Owners reach the battery of a robot vacuum through this door in its underside, which also slides over 20 mm sills under up to 37 N. With the origin on the floor under the body's centre (x forward, y left), the chassis floor is at z = 15, the 400 g lithium pack (x 66.5 to 104.5, y ±67.5) must rest at z = 12, 2.3 mm pilots stand at (44, ±36), (114, ±70) and (86, ±81), and the neighbouring plates, flush at z = 10, take each side behind x = 64.5 beyond y = 50 and behind x = 80.2 beyond y = 69.5; the roller's guard ends at x = 32.9. It must leave free a 46 mm caster at (136, 0), a 28 mm brush hub at (101, −112.5), 18 mm square contacts at (124, ±45), 16 × 7 sensors at (149, ±38) and (86.4, ±127), and screws at (140, ±62); 500,000 a year.

The door encloses lithium cells, so I use flame-retardant V-0 ABS, moulded in one piece with all its openings. The floor is 2 thick, from z = 10 to 12: flush with the plates outside, and at the pack's height inside.

A sill must not meet an upright edge. Beyond radius 149 the underside therefore rises at about 29 degrees to z = 14.4 at radius 157. Ended there, it would leave an upright edge of 0.6 below the chassis floor, on which a sharp sill can catch, so the rim runs on at 45 degrees to z = 15 at radius 157.6. The six screws sit in cups with their seats at z = 13, which hides the heads from the sill.

Ribs beside the pack reach up to the chassis floor at z = 15, so a push from below goes into the chassis along them too, and not only through the screws' cups. The caster's opening has a radius of 24.5 and the brush's 19. Between the brush's opening and the plate at x = 80.2, a tongue that ran on to y = −117.5 would be only 1.5 wide at y = −112.5. At 40 MPa, a sideways knock of 40 × (2 × 1.5² / 6) / 5 = 6 N on its tip would snap it. I therefore cut the tongue off at y = −100, where it is 6 wide. The contacts get 0.3 all round and the sensors 1.5. Two slots let a driver reach the shell's screws with the door on.

The model, in CadQuery:

```python
"""Bottom cover. The battery's door. The wheel plates stay on when it is taken off."""

import math
import cadquery as cq


def pair(x, y):
    return [(x, y), (x, -y)]


WALL = 2
DRAFT = 0.6
SCREW_HOLE = 3.2
SCREW_WELL = 6.8
BELLY_Z = 10
FLOOR_Z = 15
TOWER = (140, 62)
BATTERY_X = 85.5
BATTERY = (38, 135, 38)
BOARD_POSTS = pair(86, 81)
BOTTOM_R, BOTTOM_FLAT_R, BOTTOM_X, BOTTOM_SCREWS = 157, 149, 34.5, pair(44, 36) + pair(114, 70) + BOARD_POSTS
PLATE_X = 80.2
PLATE_Y = 50
PLATE_GAP = 0.3
SUNK_Z = 13
PAD = (124, 45)
PAD_W = 18
CLIFFS = [(149, 38, 104), (86.4, 127, -90)]
CLIFF = (16, 7, 14)
CLIFF_PLAY = 1.5
CASTER = (136, 0)
CASTER_R = 23
BRUSH = (101, -112.5)
BRUSH_HUB_R = 14

top = BELLY_Z + WALL
height = FLOOR_Z - BELLY_Z


def level(z):
    return cq.Workplane("XY", origin=(0, 0, z))


def block(x0, x1, y0, y1):
    """An upright block through the whole height of the cover."""
    return level(BELLY_Z).center((x0 + x1) / 2, (y0 + y1) / 2).rect(x1 - x0, y1 - y0).extrude(height)


# The bottom cover and the wheel plates as one dish, whose rim is a ramp.
belly = (
    cq.Workplane("XZ")
    .polyline([
        (0, BELLY_Z),
        (BOTTOM_FLAT_R, BELLY_Z),
        (BOTTOM_R, FLOOR_Z - 0.6),
        (BOTTOM_R + 0.6, FLOOR_Z),
        (BOTTOM_R - 3, FLOOR_Z),
        (BOTTOM_FLAT_R - 0.5, top),
        (0, top),
    ])
    .close()
    .revolve(180, (0, 0, 0), (0, 1, 0))
    .rotate((0, 0, 0), (0, 0, 1), -90)
)

# Room for the left wheel plate, which steps around the battery's door
door_x, door_y = BATTERY_X - BATTERY[0] / 2 - 2, BATTERY[1] / 2 + 2
side = (
    block(0, door_x + PLATE_GAP, PLATE_Y - PLATE_GAP, 200)
    .union(block(0, PLATE_X + PLATE_GAP, door_y - PLATE_GAP, 200))
    .union(block(0, CLIFFS[1][0], CLIFFS[1][1] - CLIFF[0] / 2 - CLIFF_PLAY, 200))
)

pad_half = PAD_W / 2 + 0.3
side = side.union(block(PAD[0] - pad_half, PAD[0] + pad_half, PAD[1] - pad_half, PAD[1] + pad_half))

# reach the shell's screws
side = side.union(
    level(BELLY_Z)
    .transformed(rotate=(0, 0, math.degrees(math.atan2(TOWER[1], TOWER[0]))))
    .center(math.hypot(*TOWER) + 4.6, 0)
    .slot2D(16, SCREW_WELL)
    .extrude(height)
)

# Cliff windows
for x, y, turn in CLIFFS:
    side = side.union(
        cq.Workplane("XY")
        .transformed(offset=(x, y, BELLY_Z), rotate=(0, 0, turn))
        .rect(CLIFF[0] + 2 * CLIFF_PLAY, CLIFF[1] + 2 * CLIFF_PLAY)
        .extrude(height)
    )

cover = (
    belly
    .cut(block(-10, BOTTOM_X, -200, 200))
    .cut(side)
    .cut(side.mirror("XZ"))
    .cut(level(BELLY_Z).center(*CASTER).circle(CASTER_R + 1.5).extrude(height))
    .cut(level(BELLY_Z).center(*BRUSH).circle(BRUSH_HUB_R + 5).extrude(height))
    .cut(block(PLATE_X, BRUSH[0], -200, -100))  # leaves no thin tongue between the brush and the wheel plate
)

# Cups in an underside cover that hide the screws' heads.
cup_z = BELLY_Z + 1.7
cover = (
    cover
    .union(level(cup_z).pushPoints(BOTTOM_SCREWS).circle((SCREW_WELL + 3.4) / 2).extrude(FLOOR_Z - cup_z, taper=DRAFT))
    .cut(level(BELLY_Z).pushPoints(BOTTOM_SCREWS).circle(SCREW_WELL / 2).extrude(SUNK_Z - BELLY_Z, taper=DRAFT))
    .cut(level(SUNK_Z).pushPoints(BOTTOM_SCREWS).circle(SCREW_HOLE / 2).extrude(FLOOR_Z - SUNK_Z))
)

# Ribs
for x0, x1, y0, y1 in [(58, 60, 3, PLATE_Y - 3), (BATTERY_X + 21, BATTERY_X + 23, 3, 64)]:
    cover = cover.union(
        level(top)
        .pushPoints(pair((x0 + x1) / 2, (y0 + y1) / 2))
        .rect(x1 - x0, y1 - y0)
        .extrude(FLOOR_Z - top, taper=DRAFT)
    )

result = cover
```
